A driverless stacker's mast rolls in and out on two level steel channels. The front roller on each side wears the channel's lower flange, so that flange needs a replaceable running surface.

Lengths are from the channel's rear end.
- Flange: S355, straight, about 1,290 mm long, open at the front. It is 31.75 mm wide from web to tip; a moving plate passes 3.7 mm beyond the tip.
- Height between the flanges: 95.25 mm. Roller: 88 mm in diameter, with 25 mm of flat tread. Wanted play: 0.5 to 1.2 mm.
- Rollers run from 86 to 586 mm and from 686 to 1,186 mm; nothing may stand proud there.
- Load: 19.4 kN on the front roller, rolling, many times an hour.
- Flange and the backing bar under it are 25.4 mm thick together and can be drilled and reached from below.
- A dealer must be able to change the surface from the front with hand tools.
- 400 a year.

Contact pressure chooses the steel. 19.4 kN on 25 mm of tread with a 44 mm radius gives about 800 MPa. S355 settles up to roughly 820, so the bare flange has hardly any margin; 450 HB wear steel first yields near 2,000.

Flat bar 6.35 mm thick leaves 95.25 - 6.35 - 88 = 0.9 mm of play, so the faces stay as bought. The bar is sawn to 1,250 mm, which carries it 64 mm past the front roller's last position. At 31.75 mm wide it fills the flange from web to tip.

Three M5 holes are tapped through it for screws from below, so no head lies in the track. They sit 35, 636 and 1,235 mm from the rear end: behind, between and ahead of the rollers' runs. The mast's front roller always stands on the strip, so the mast is first jacked up, within the 0.9 mm of play, and stays on the jack until the new strip is in. With the screws out, the strip then slides forward out of the channel. It is only oiled, since rollers would strip paint.

CAD program (build123d, mm):

```python
"""Wear strip."""

from functools import cache
from build123d import *

T6 = 6.35
T19 = 19.05
HALF = 425
INNER = HALF - T19
CHANNEL_WALL = 12.7
SHALLOW = 44.45
RAIL_END = 1240
SHOE_X = -10
STRIP_T, STRIP_SCREW_XS = T6, (5, 604, 1205)  # the wear strip on the channel's lower flange is screwed where no roller runs
RAIL_WEB = INNER - CHANNEL_WALL
RAIL_TIP = INNER - SHALLOW


def drill(d, places, depth=None):
    """Plain holes: right through, or so deep from each place."""
    with Locations(*places):
        Hole(d / 2, depth)


@cache
def make_wear_strip():
    """The front roller's track. It slides out at the rail's nose when it is worn.

    The origin is under the middle of its front end, and x runs to the rear; the brief measures from the rear end.
    """
    with BuildPart() as part:
        Box(RAIL_END - SHOE_X, RAIL_WEB - RAIL_TIP, STRIP_T, align=(Align.MIN, Align.CENTER, Align.MIN))
        drill(5, [(x - SHOE_X, 0) for x in STRIP_SCREW_XS])
    return part.part


result = make_wear_strip()
```
